Under the heated chamber of a laboratory dry bath lies a 10 mm gap, closed below by a steel shield. We need an insulating layer in it that also holds four loose ceramic spacers upright while the unit is assembled upside down.

Datum: top of the shield, at the chamber's centre; x to the right, y to the rear.

- Spacers: 10 mm across, 10 mm long, at x ±40, y ±31.
- Chamber underside: 10 mm up, 106.6 x 87.6 mm without its ear.
- Heater's clamp plate: 74 x 48 mm, underside 7 mm up. Four screw heads, 5.6 mm across, hang from it at x ±24, y ±13, down to 3.8 mm above the shield.
- Heater's lead block: x 47 to 55, y ±8, underside 5.6 mm up.
- Shield's flat floor: 118 x 99 mm.

The heater may reach 140 °C. The layer carries no weight, as the spacers take it. Quantity: 3,000 a year.

The layer has to survive beside a 140 °C heater and still be soft enough to grip ceramic. Closed-cell silicone sponge does both. A flat blank with round holes comes off a steel-rule die in one stroke, which suits 3,000 a year.

At 5 mm thick it fills half the gap, so less air can sweep under the chamber. It stays 2 mm below the clamp plate and 0.6 mm below the lead block; a 6 mm sheet would press on the leads. The outline of 106 x 86 mm covers the chamber's underside, bar the ear, to within 1 mm of its edges.

The four outer holes are 9.7 mm for 10 mm spacers. The sponge stretches by 0.3 mm and holds them, so pad and spacers go on as one piece.

The four inner holes are also 9.7 mm. The screw heads dip 5 - 3.8 = 1.2 mm below the pad's top and would dent a closed sheet. Here they have 2 mm of air all round.

The model, in CadQuery:

```python
"""Floor pad. Its outer holes grip the standoffs while the chamber is screwed down."""

import cadquery as cq


def corners(x, y):
    return [(i * x, j * y) for j in (-1, 1) for i in (-1, 1)]


STANDOFFS, STANDOFF_D = corners(40, 31), 10
CLAMP_SCREWS = corners(24, 13)
FLOOR_PAD_W, FLOOR_PAD_L, FLOOR_PAD_T, FLOOR_PAD_HOLE = 106, 86, 5, STANDOFF_D - 0.3

result = (
    cq.Workplane("XY")
    .box(FLOOR_PAD_W, FLOOR_PAD_L, FLOOR_PAD_T, centered=(True, True, False))
    .edges("|Z")
    .fillet(1)
    .faces(">Z")
    .workplane(origin=(0, 0, FLOOR_PAD_T))
    .pushPoints(STANDOFFS + CLAMP_SCREWS)
    .hole(FLOOR_PAD_HOLE)
)
```
